- Product: a snap-action switch whose thin blade rocks on this part and takes its current, up to 1 A, through it.
- Datum: x = 0 is the axis of a 2.4 mm rivet spigot, z = 0 the insulating floor it rises from.
- Blade: 0.15 mm thick. Its rear edge pivots at x = −3.5, z = 3.28 and pulls forward with 10 N. Its tongue pivots at x = 9.2, z = 3.08 and pushes rearward with 10 N.
- The rear edge lies in a window 7.2 mm wide. The tongue bears with two shoulders, from 2.7 to 3.4 mm either side of the middle; a tab between them reaches 0.5 mm further back.
- Between x = 3.8 and 6.2 the blade is pressed down to z = 2.4.
- Floor pocket: 6.8 mm wide. Ceiling: z = 4.7.
- The blade rocks by 1.5°, 10 million times.
- Quantity: 100,000 a year.

Four pivots have to sit in exact relation, two on each side, and conduct. A channel bent from 0.5 mm brass strip gives two cheeks that do this in one piece. It is 6.7 mm wide, to suit the pocket and the blade's window, and 5.7 mm inside, so the tongue's tab passes between the cheeks while its shoulders land on them.

Each cheek has two posts, notched on their outer sides. The notches are 90° and 0.4 mm deep, so the blade's edge rocks freely and cannot slip up or down. One punch cuts both notches of a cheek, which holds the 12.7 mm between the pivots that sets the snap force.

Each post takes 5 N about 1.3 mm above its 2.4 mm wide root: 6.5 / 0.48 = 14 MPa, so it stays put. Between the posts the cheeks drop to z = 2.0, 0.4 mm below the pressed blade.

The part is silvered, since the current crosses at the notches.

CAD program (FreeCAD, mm):

```python
"""Anchor."""

import FreeCAD as App
import Part
from FreeCAD import Vector

ROOM_L = 39.6
FLOOR_Z = 19.6
STRIP_T = 0.5
STRIP_R = 0.6
SPIGOT_HOLE = 2.5
COM_X = -13
BLADE_T = 0.15
BLADE_Z = 22.8
HOOK_X = -16.5
NOTCH_X = -3.8
OFFSET = 0.2
ANCHOR_W, POST_W, POST_Z, WEB_Z, VEE = 6.7, 1.8, 23.8, 21.6, 0.4  # VEE: depth of the 90 degree notches in which the blade pivots


def post(seat_x, seat_z, way):
    """Outline of an anchor's post, notched on the side way for the blade's edge at seat_x."""
    x, z, top = seat_x - COM_X + way * (VEE - BLADE_T / 2), seat_z + BLADE_T / 2 - FLOOR_Z, POST_Z - FLOOR_Z
    return [(x, z - VEE), (x - way * VEE, z), (x, z + VEE), (x, top), (x - way * POST_W, top), (x - way * (POST_W + 0.6), WEB_Z - FLOOR_Z)]


CHEEK = post(HOOK_X, BLADE_Z, -1) + post(NOTCH_X, BLADE_Z - OFFSET, 1)[::-1]
ANCHOR_REAR, ANCHOR_FRONT = CHEEK[0][0], CHEEK[-1][0]


def rounded_bar(width, z, radius):
    """A bar along x from z up to the top of the posts, its two long lower edges rounded."""
    bar = Part.makeBox(ROOM_L, width, POST_Z - FLOOR_Z - z, Vector(-ROOM_L / 2, -width / 2, z))
    edges = [e for e in bar.Edges if abs(e.CenterOfMass.z - z) < 1e-6 and abs(e.CenterOfMass.x) < 1e-6]
    return bar.makeFillet(radius, edges)


channel = rounded_bar(ANCHOR_W, 0, STRIP_R + STRIP_T).cut(rounded_bar(ANCHOR_W - 2 * STRIP_T, STRIP_T, STRIP_R))

outline = [(ANCHOR_REAR, 0), (ANCHOR_FRONT, 0)] + CHEEK[::-1]
points = [Vector(x, -ANCHOR_W, z) for x, z in outline]
profile = Part.Face(Part.makePolygon(points + [points[0]]))
anchor = channel.common(profile.extrude(Vector(0, 2 * ANCHOR_W, 0)))
anchor = anchor.cut(Part.makeCylinder(SPIGOT_HOLE / 2, 3 * STRIP_T, Vector(0, 0, -STRIP_T)))

result = anchor.removeSplitter()
Part.show(result)
```
